A powder hopper hangs between two height slides. At each side, this arm joins the hopper's cone to the slide.
- Datum: the slide's top face, and the column's outer face; x from the column's middle, y inward.
- The slide is 112 wide, and its outer face is at y = 3. It takes M10 bolts from above at x = ±40, y = 19.5.
- The cone's axis is at y = 185. Its outside radius is 97.4 at the datum height and shrinks by 0.577 per mm downward. Its wall is thin, and the arm is welded to it.
- Over both arms, the welded span may come out 4 mm long or short.
- At the lowest setting the arm must land on the column's top, 25 below the datum. The column is a channel 120 wide and 24 deep in 3.04 sheet, open inward.
- Load: 340 N down at the cone, with someone leaning on the hopper.
- Water from wiping must run off the cone.
- 120 a year.

The arm is a folded box, open below and toward the cone: a top that lies on the slide, a back 28 high, and two cheeks that run on to the cone. At 28 the lower edge meets the column's top at the lowest setting.

Two cheeks, 120 across their outsides, hold the hopper against twisting. Each meets the thin cone by two tabs, spread over 49 of height, and the notch between them lets water through.

The bolt slots are 11 × 14 and the back stands 2 clear of the slide, so each arm takes up 2 either way, or 4 for the pair.

In 3.04 sheet of 304, the weakest place is the relief where the top ends. Counted as open, it leaves cheeks 22 high: 340 × 110 / (2 × 3.04 × 22² / 6) = 76 MPa.

The blank is laser-cut. The back is folded first, then the cheeks; the corners are welded and rounded, so no dirt stays in them.

The part in build123d (millimetres):

```python
"""Arm. The origin is on the top's upper face, 3.04 above the slide's top face, and on the back's outer face, 2 outside the column's."""

from math import radians, sqrt, tan
from build123d import *

THICK = 3.04
SEAM, RELIEF, LAP = 0.2, 0.5, 1.75  # gap at a welded corner, relief beside a bend, and how far the back runs past the start of the cheeks' bends, in thicknesses
CLEAR = {3: 3.4, 4: 4.5, 5: 5.5, 6: 6.6, 8: 9, 10: 11}
DECK_W = 370
COLUMN_W = 120
ARM_Z, ARM_H, ARM_TOP_D, ARM_DROP = 502, 28, 34, 49
ARM_KNEE, ARM_HEEL, ARM_TABS, ARM_NOTCH = 90, 110, (15, 39), 6
ARM_BOLTS = [(-40, 19.5), (40, 19.5)]
ARM_PLAY = 2  # between each arm's back and its slide, and each way in its slots: the welded span may be 4 long or short
ARM_SLOT, ARM_SLOTS = (10 + 2 * ARM_PLAY, CLEAR[10]), [(x, y + ARM_PLAY) for x, y in ARM_BOLTS]
NECK_R = 50
CONE_ANGLE = 30
FERRULE_Z = 401
FERRULE_GASKET = 1.6
CONE_FERRULE_L = 15
CONE_Z = FERRULE_Z + FERRULE_GASKET / 2 + CONE_FERRULE_L
UNDER = (Align.CENTER, Align.CENTER, Align.MAX)
CUT = Mode.SUBTRACT


def cone_r(z):
    return NECK_R + (z - CONE_Z) * tan(radians(CONE_ANGLE))


def fold(width, t):
    """A square bend of inside radius t: it leaves a top face at the origin toward +x and turns down."""
    with BuildPart() as part:
        with BuildSketch(Plane.XZ):
            with Locations((0, -2 * t)):
                Circle(2 * t)
                Circle(t, mode=CUT)
                Rectangle(2 * t, 2 * t, align=Align.MIN, mode=Mode.INTERSECT)
        extrude(amount=width / 2, both=True)
    return part.part


def corner_waste(t, height):
    """What is taken off a folded box's corner to round it like the bends; the corner's axis is z, and it points to +x +y."""
    with BuildPart() as part:
        Box(3 * t, 3 * t, height, align=(Align.MIN, Align.MIN, Align.MAX))
        with BuildSketch(Plane.XZ):
            with BuildLine():
                Polyline((0, 0), (0, -height), (2 * t, -height), (2 * t, -2 * t))
                CenterArc((0, -2 * t), 2 * t, 0, 90)
            make_face()
        revolve(axis=Axis.Z, revolution_arc=90, mode=CUT)
    return part.part


def outline(*points):
    """A polygon; a third number rounds that corner."""
    flat = [p[:2] for p in points]
    if sum(a[0] * b[1] - b[0] * a[1] for a, b in zip(flat, flat[1:] + flat[:1])) < 0:
        flat.reverse()
    with BuildSketch() as section:
        Polygon(*flat, align=None)
        for x, y, radius in (p for p in points if len(p) == 3):
            fillet(section.vertices().sort_by_distance((x, y, 0))[0], radius)
    return section.sketch


ARM_BEND = 2 * THICK
ARM_BACK_W = COLUMN_W - 2 * (ARM_BEND - LAP * THICK)
ARM_CORNERS = [(side * (COLUMN_W / 2 - ARM_BEND), ARM_BEND, turn) for side, turn in ((-1, 180), (1, 270))]


def arm_side():
    """A cheek of the arm: two weld tabs meet the cone, with a drain notch between them."""
    def at_cone(drop, back=0):
        return DECK_W / 2 + ARM_PLAY - sqrt(cone_r(ARM_Z - drop) ** 2 - (COLUMN_W / 2 - THICK) ** 2) - SEAM - back, -drop

    relief = ARM_TOP_D + THICK / 2  # bend relief, which is welded shut like the corners and drawn open
    return outline((THICK + SEAM, -ARM_BEND), (relief, -ARM_BEND), (relief, 0), at_cone(0), at_cone(ARM_TABS[0]),
                   (*at_cone(ARM_TABS[0] + 1, ARM_NOTCH + 1), 1), (*at_cone(ARM_TABS[1] - 1, ARM_NOTCH + 2), 1.5), at_cone(ARM_TABS[1]), at_cone(ARM_DROP),
                   (ARM_HEEL, -ARM_DROP, 3), (ARM_KNEE, -ARM_H, 3), (THICK + SEAM, -ARM_H))


root = ARM_TOP_D - ARM_BEND - RELIEF
with BuildPart() as part:
    with Locations((0, (ARM_TOP_D + ARM_BEND) / 2)):
        Box(COLUMN_W - 2 * ARM_BEND, ARM_TOP_D - ARM_BEND, THICK, align=UNDER)
    with Locations((0, ARM_TOP_D - root / 2)):
        with PolarLocations(COLUMN_W / 2 - ARM_BEND, 2):
            add(fold(root, THICK))
    for x in (COLUMN_W / 2 - THICK, -COLUMN_W / 2):
        extrude(Plane.YZ.offset(x) * arm_side(), THICK)
    # The back laps the cheeks, and the corners are welded and rounded; their seams are drawn unfilled
    with Locations(Pos(0, ARM_BEND) * Rot(0, 0, -90)):
        add(fold(ARM_BACK_W, THICK))
    with Locations((0, THICK / 2, -ARM_BEND)):
        Box(ARM_BACK_W, THICK, ARM_H - ARM_BEND, align=UNDER)
    with Locations(*[Pos(x, y) * Rot(0, 0, turn) for x, y, turn in ARM_CORNERS]):
        add(corner_waste(THICK, ARM_H), mode=CUT)
    with BuildSketch():
        with Locations(*ARM_SLOTS):
            SlotOverall(*ARM_SLOT, rotation=90)
    extrude(amount=-THICK, mode=CUT)

result = part.part
```
